- Supports a rubber track belt beside the toothed wheel that drives it; one on each side of that wheel.
- Datum: the toothed wheel's side face, which it is clamped against. Hub 50 mm; six M8 screws on a 96 mm circle.
- The belt's inner face runs at a radius of 100.4 mm.
- The belt's drive bars reach inward to a radius of 84.4 mm and stand 1 mm out past the datum face.
- The belt's guide lugs begin 16 mm from the datum face.
- Load: about 2 kN from belt tension at full pull.
- Wet grit; 650 rpm.
- Four per robot, 40 a year.

The belt needs a round track close to the teeth, but the bars must pass freely between. So the rim's outer part starts 2 mm from the datum face, 1 mm clear of the bars, and this step reaches in to a radius of 81.4 mm, 3 mm below their tips.

From there the tread is 11 mm wide, of which 8 mm between the chamfers are at the full 200.8 mm diameter, and ends 13 mm from the face, which leaves 3 mm to the guide lugs. The belt wraps a third of it, 172 mm across. Under 2 kN it presses on the belt with only about 1.5 MPa, so cast PA6 is strong enough, and it is kind to rubber.

The web is 6 mm thick where the six 9 mm holes let the screws clamp it. Outside them it thickens on a slope into the tread, which stiffens the overhanging edge. The piece is turned from bar and drilled.

The part in CadQuery (millimetres):

```python
"""Drive rim."""

import cadquery as cq

CLEAR = {4: 4.5, 5: 5.5, 6: 6.6, 8: 9, 10: 11}  # clearance holes, ISO 273
DRIVE_R = 100.4
BAR_H = 16
RIM_WEB, RIM_Z = 6, (2, 13)  # a rim on each side of the teeth carries the belt
HUB_PCD = 96
HUB_D = 50


def make_drive_rim():
    (low, high), bars = RIM_Z, DRIVE_R - BAR_H - 3
    section = [
        (HUB_D / 2, 0.5),
        (HUB_D / 2 + 0.5, 0),
        (bars - low, 0),
        (bars, low),
        (DRIVE_R - 1, low),
        (DRIVE_R, low + 1),
        (DRIVE_R, high - 2),
        (DRIVE_R - 2, high),
        (DRIVE_R - 14, high),
        (DRIVE_R - 28, RIM_WEB),
        (HUB_D / 2, RIM_WEB),
    ]
    return (
        cq.Workplane("XZ")
        .polyline(section)
        .close()
        .revolve(360, (0, 0, 0), (0, 1, 0))
        .copyWorkplane(cq.Workplane("XY", origin=(0, 0, RIM_WEB)))
        .polarArray(HUB_PCD / 2, 0, 360, 6)
        .hole(CLEAR[8])
    )


result = make_drive_rim()
```
